Please design the removable side cover between two wheels of a mobile robot, ten a year. It also carries the mains inlet, a stop button and a lamp.

Measure x from the platform's middle toward the rear, z from the floor. Fixed skins, 4 mm thick, end at x 160 and 460; the cover lies flush with them, under a deck sheet at z 460. The skins' lower edge is at z 214. Strips behind the seams have M4 threads at x 170 and 450, z 240 and 430.

The wheels, 101.5 mm in radius, turn through the cover's plane about x 197 and 455, z 101.5, and rise 7 mm. Close the gap between them down to about z 130.

The inlet sits at x 215, z 308: a 56 mm barrel and an 8 mm flange with holes on a 68 mm square. Stop button (x 410) and lamp (x 320) have M22 necks, at z 372. Hands push and pull on all three.

This cover is skin, control panel and wheel guard in one, and it has to come off for service. Laser-cut S235 of 4 mm brings it flush with its neighbours and is stiff enough for a hand on the stop button. Powder coat protects it.

It is 297 mm wide, which leaves a 1.5 mm gap at each seam for coating and fitting. Four 4.5 mm holes meet the threaded strips behind.

The lower edge follows the wheels. Two arcs of 112 mm radius leave a tongue between them that reaches down to z 125. With a wheel fully raised, its top is at 210 mm and the edge at 214, so 4 mm remain.

The inlet gets a 58 mm hole and four M4 threads cut in the plate itself, so it is fitted from outside. Button and lamp have standard 22.3 mm holes and are held by their own nuts.

Powder coat under its screws can insulate the cover from the frame, and a loose mains wire would then make it live under the hand on the stop button. So an M5 weld stud, 16 mm long, stands on the inner face at x 290, z 260. The stud and a 15 mm circle round it are kept free of powder. From there an earth lead, as thick as the inlet's live wires, runs to the frame. The way is about 300 mm and the lead is 600 mm long, so it stays on while the cover is off. Its other end needs an M5 thread of its own in the rear shelf, free of powder, 25 mm inboard of the one for the inlet's earth wire; that is asked of the shelf's designer.

The model, in CadQuery:

```python
"""Inlet side plate. X runs from the platform's middle toward the rear, Y up from the floor (the brief's z), Z inward from the outer face.

The inlet's and buttons' constants count forward, hence their minus signs.
"""

import math

import cadquery as cq

CLEAR = {3: 3.4, 4: 4.5, 5: 5.5, 6: 6.6, 8: 9, 10: 11, 12: 13.5, 16: 17.5, 20: 22}
DECK_Z = 460
SKIN = 4
ARCH_Z = 214
ARCH_R = 112
CUSP_Z = 125
SIDE_SEAMS = (160, 460)
SEAM_GAP = 1.5
SIDE_SCREWS = [(y, z) for y in (SIDE_SEAMS[0] + 10, SIDE_SEAMS[1] - 10) for z in (240, 430)]
REAR_BUTTONS = (-410, -320)
BUTTON_Z = 372
BUTTON_HOLE = 22.3
INLET_Y, INLET_Z, INLET_PITCH, INLET_HOLE = -215, 308, 68, 58
COVER_EARTH, COVER_EARTH_D, COVER_EARTH_L = (290, 260), 5, 16  # M5 weld stud for the earth lead; no powder on it or within 15 mm diameter round it
BOGIE_Y = 326
BOGIE_ARM = 129


def corners(dx, dy, x=0, y=0):
    return [(x + sx * dx / 2, y + sy * dy / 2) for sx in (1, -1) for sy in (1, -1)]


near, far = BOGIE_Y - BOGIE_ARM, BOGIE_Y + BOGIE_ARM
left, right = SIDE_SEAMS[0] + SEAM_GAP, SIDE_SEAMS[1] - SEAM_GAP
arch_y = ARCH_Z - ARCH_R  # height of the arches' centres
reach = math.sqrt(ARCH_R**2 - (CUSP_Z - arch_y) ** 2)  # from an arch's centre to the cusp's flat
diag = ARCH_R * math.sqrt(0.5)

plate = (
    cq.Workplane("XY")
    .moveTo(left, ARCH_Z)
    .lineTo(near, ARCH_Z)
    .threePointArc((near + diag, arch_y + diag), (near + reach, CUSP_Z))
    .lineTo(far - reach, CUSP_Z)
    .threePointArc((far - diag, arch_y + diag), (far, ARCH_Z))
    .lineTo(right, ARCH_Z)
    .lineTo(right, DECK_Z)
    .lineTo(left, DECK_Z)
    .close()
    .extrude(SKIN)
)

result = (
    plate.faces(">Z")
    .workplane(origin=(0, 0, 0))
    .pushPoints([(-y, BUTTON_Z) for y in REAR_BUTTONS])
    .hole(BUTTON_HOLE)
    .pushPoints(SIDE_SCREWS)
    .hole(CLEAR[4])
    .pushPoints([(-INLET_Y, INLET_Z)])
    .hole(INLET_HOLE)
    .pushPoints(corners(INLET_PITCH, INLET_PITCH, -INLET_Y, INLET_Z))
    .hole(4)
    .pushPoints([COVER_EARTH])
    .circle(COVER_EARTH_D / 2)
    .extrude(COVER_EARTH_L)
)
```
